Cooling air enters a battery compartment through long slots in its upright outer panel, which is 2 mm stainless 304 and unpainted. We need a cover that keeps rain out of a slot and lets the air in.

The slot is 950 long and 35 high. In the tighter row the slots' centres are 990 apart, end to end. Above and below each slot there is at least 90 mm and 170 mm of plain panel. The cover can be welded to the panel.

The slots run fore and aft on the machine, which drives at up to 30 km/h in rain and salt air, so water also comes sideways. The free way for the air should not be much smaller than the slot. Four are fitted to each machine; allow for 600 a year.

Air should have to rise to get in, so the hood is open at its foot and shut at its top. Folded sheet gives that in one piece. I use 2 mm stainless 304 like the panel, which welds to it without mixed metals and can stay unpainted too.

The section has a 30 mm flange against the panel, a slope that sheds water, and a wall that hangs 135 mm. The wall's foot lies 105 mm below the slot's sill, a height that spray has to climb.

The wall stands 33 mm off the panel. Over the 986 mm between the end cheeks that is 32,500 mm², 98% of the slot's 33,300, so the hood hardly throttles the air.

At 990 long it laps the slot by 20 at each end, and in the tighter row neighbours meet edge to edge. The ends face the way the machine drives, and an open one would leave spray a gap 33 wide and over 130 high, only 20 from the slot. So each end is shut with a cheek of the same 2 mm stainless, 33 wide, 134 high at the wall and 164 at the panel. It is welded in flush with the end, from inside, so that no bead keeps neighbours apart. The folded blank stays a plain rectangle.

The model, in build123d:

```python
"""Long air hood; x points out from the panel's face, y up from the wall's foot, and z along the slot, from its middle."""

from functools import cache
from build123d import *

HOOD_T = 2
AIR_HOODS = ((-1756, 12140, 990), (-722, 12140, 990), (0, 12140, 240), (-1734, 11300, 990), (-744, 11300, 990), (0, 11300, 240))  # each hood's place along the machine, the height of its foot, and its length
STAINLESS = "stainless steel 304"
BRUSHED = "stainless steel"
PIECES = {}


def name_of(make):
    return make.__name__.removeprefix("make_").replace("_", " ").capitalize()


def listed(**entry):
    def note(make):
        PIECES[name_of(make)] = entry if "bought" in entry else {"folder": make.__name__.removeprefix("make_"), **entry}
        return cache(make)
    return note


def made(material, finish, **more):
    return listed(material=material, finish=finish, **more)


def folded_section(t, radius, *points):
    """The section of a sheet of thickness t whose middle follows the points, bent to an inside radius."""
    with BuildSketch() as section:
        with BuildLine():
            FilletPolyline(*points, radius=radius + t / 2)
        trace(line_width=t)
    return section.sketch


def air_hood(length):
    slope_and_wall = [(HOOD_T / 2, 165), (34, 135), (34, 0)]
    with BuildPart() as part:
        extrude(folded_section(HOOD_T, HOOD_T, (HOOD_T / 2, 195), *slope_and_wall), length / 2, both=True)
        with BuildSketch(Plane.XY.offset(-length / 2), Plane.XY.offset(length / 2 - HOOD_T)):  # a cheek, welded in from inside, shuts each end
            Polygon((0, 164), (0, 0), *slope_and_wall[::-1], align=None)
        extrude(amount=HOOD_T)
    return part.part


@made(STAINLESS, BRUSHED)
def make_long_air_hood():
    return air_hood(AIR_HOODS[0][2])


result = make_long_air_hood()
```
